The two wooden handles of a garden cultivator spread apart towards the user. A brace between them fixes that spread and makes them move as one.

It sits on the handles' upper edges, which lie in one plane. Each edge is 20 mm wide and runs at 8.6° to the tool's centre line. One 6.3 mm pan head screw with a 12 mm head goes down into each edge, and the screws are 381 mm apart. Nothing else is near, but the ends shouldn't stick out more than 15 mm past the screws, where they could catch clothing.

Pushing loads the brace with about 25 N along its length, in either direction. It stays outdoors in all weathers.

The yearly quantity is 10,000.

At 25 N strength hardly matters; the brace needs a flat seat at each end and a stiff middle. An 18 x 1.5 mm tube in S235 gives both once its ends are pressed flat. It is then punched, its tips are rounded, and it is powder coated.

Each flat is 3 mm thick and 25 mm long. It reaches 10 mm outside the screw and 15 mm inside, so the tube begins to swell only beyond the 20 mm edge of the handle. The flat is about 27 mm wide, which gives the joint a broad seat against twisting.

The holes are 6.6 mm for the 6.3 mm screws and 381 mm apart. The tube is straight, so the spread depends only on the punched holes and no bend can upset it. Overall length is about 401 mm.

CAD program (CadQuery, mm):

```python
"""Cross brace."""

from math import cos, pi, radians, sin
import cadquery as cq

SLEEVE_L = 86
M6_HOLE = 6.6
TUBE_D = 18
TUBE_WALL = 1.5
FLAT_T, FLAT_W = 2 * TUBE_WALL, pi * (TUBE_D - TUBE_WALL) / 2 + TUBE_WALL
FLAT_EDGE, SWELL = 0.15, 1.2 * TUBE_D  # from a flat to the full round
END_R = 22  # the tips of the flats are cropped round
HANDLE_SPLAY = 8.6
HANDLE_T = 20
BRACE_AT = 896
BRACKET_T = 3
BRACKET_KNEE = 15
BRACE_FLAT, BRACE_END = 25, 10


def swell(d, start, thick, wide, stop):
    """A loft along z from a flat with chamfered corners to a full round."""
    x, y, c = thick / 2, wide / 2, FLAT_EDGE
    corners = [(x, c - y), (x, y - c), (x - c, y), (c - x, y), (-x, y - c), (-x, c - y), (c - x, -y), (x - c, -y)]
    shut = cq.Wire.makePolygon([cq.Vector(px, py, start) for px, py in corners], close=True)
    full = cq.Wire.assembleEdges([
        cq.Edge.makeCircle(d / 2, cq.Vector(0, 0, stop), cq.Vector(0, 0, 1), quarter + a, quarter + b)
        for quarter in range(0, 360, 90) for a, b in ((-3, 3), (3, 87))
    ])  # an arc for each side and each corner
    return cq.Workplane(obj=cq.Solid.makeLoft([shut, full], True))


def pressed_end(length):
    """A tube's end pressed flat, along z from its tip and thin along x."""
    outside = swell(TUBE_D, length, FLAT_T, FLAT_W, length + SWELL)
    inside = swell(TUBE_D - FLAT_T, length + 1.2, 0.5, FLAT_W - FLAT_T - 0.3, length + SWELL)
    flat = cq.Workplane("XY").rect(FLAT_T, FLAT_W).extrude(length).edges("|Z").chamfer(FLAT_EDGE)
    crop = (
        cq.Workplane("YZ").rect(2 * END_R, END_R).extrude(FLAT_T, both=True)
        .cut(cq.Workplane("YZ").center(0, END_R).circle(END_R).extrude(2 * FLAT_T, both=True))
    )
    return outside.cut(inside).union(flat).cut(crop)


# the left screw's seat on the wood, out from the middle
half = (
    SLEEVE_L / 2 + FLAT_T + BRACKET_T
    + (BRACE_AT - BRACKET_KNEE) * sin(radians(HANDLE_SPLAY))
    + HANDLE_T / 2 * cos(radians(HANDLE_SPLAY))
)
tip = half + BRACE_END
round_end = tip - BRACE_FLAT - SWELL

end = pressed_end(BRACE_FLAT).rotate((0, 0, 0), (0, 1, 0), 90).translate((-tip, 0, 0))
holes = (
    cq.Workplane("XY")
    .pushPoints([(-half, 0), (half, 0)])
    .circle(M6_HOLE / 2)
    .extrude(0.75 * TUBE_D, both=True)
)

result = (
    cq.Workplane("YZ", origin=(-round_end, 0, 0))
    .circle(TUBE_D / 2)
    .circle(TUBE_D / 2 - TUBE_WALL)
    .extrude(2 * round_end)
    .union(end)
    .union(end.rotate((0, 0, 0), (0, 0, 1), 180))
    .cut(holes)
)
```
